We need 1600 spokes a year, four for each hardness tester. They radiate level from a hub on the upright lifting screw, and the operator pushes them with a fingertip to focus the microscope. One turn lifts the stage by 3 mm, and focus has to be found to 0.01 mm.

Distances are from the screw's axis. The hub is 14 mm thick. For each spoke it has a flat seat at 35.5 mm, 9.5 mm in diameter, with an M6 thread 8.5 mm deep behind it. Behind the screw, the frame's curved wall leaves 82 mm at the spokes' height. The stage's micrometer bracket comes down to 15.5 mm above the spokes' centre line.

Turning takes about 0.2 N m, and one finger may supply all of it. Expect damp and oily hands all day.

Fine focusing by hand needs a long lever, and the frame limits it to 82 mm. The spoke ends at 77 mm, which leaves 5 mm to the wall. There, 1 mm of fingertip movement lifts the stage by 3 / (2π x 77) = 0.006 mm, finer than the 0.01 mm asked for.

It is a plain round bar, 9 mm thick and 41.5 mm long outside the hub, so its shoulder fits the 9.5 mm seat. The outer end has a 2 mm radius, because that is where the finger pushes. The M6 stud is 7.5 mm long and stops short of the thread's end, so the shoulder always seats.

The stud's relief is the weakest place, 4.5 mm in diameter. One finger pushes with 0.2 / 0.077 = 2.6 N, which bends it with 2.6 x 41.5 / (π x 4.5³ / 32) = 12 MPa. Free-cutting steel is ample, and it turns quickly from bar. Chromium plating keeps damp hands from rusting it.

The model, in OpenSCAD:

```openscad
// Spoke. It stands on end: z = 0 is its shoulder, 35.5 mm from the screw's axis, and z points outward.

$fn = 96;

PITCH = 1;  // M6
SPOKE_D = 9;
SPOKE_SEAT = 35.5;
SPOKE_STUD = 7.5;
SPOKE_REACH = 77;
SPOKE_STUD_D = 6;
SPOKE_ROUND = 2;

length = SPOKE_REACH - SPOKE_SEAT;

// Points (r, z) of a rounded top outer corner, from the top face to the side.
function rounded(d, z, radius) = [
    for (i = [0 : $fn / 4])
        let (a = 90 - i * 360 / $fn)
        [d / 2 - radius + radius * cos(a), z - radius + radius * sin(a)]
];

// The profile of an outside thread that points down, from the relief at its shoulder to its chamfered tip.
function stud(d, shoulder, tip, pitch) =
    let (
        core = d - 1.5 * pitch,
        relief = shoulder - max(1.25 * pitch, 1)
    )
    [
        [core / 2, shoulder],
        [core / 2, relief],
        [d / 2, relief - 0.75 * pitch],
        [d / 2, tip + 0.75 * pitch],
        [core / 2, tip]
    ];

module spoke() {
    rotate_extrude()
        polygon(concat(
            [[0, length]],
            rounded(SPOKE_D, length, SPOKE_ROUND),
            [[SPOKE_D / 2, 0]],
            stud(SPOKE_STUD_D, 0, -SPOKE_STUD, PITCH),
            [[0, -SPOKE_STUD]]
        ));
}

spoke();
```
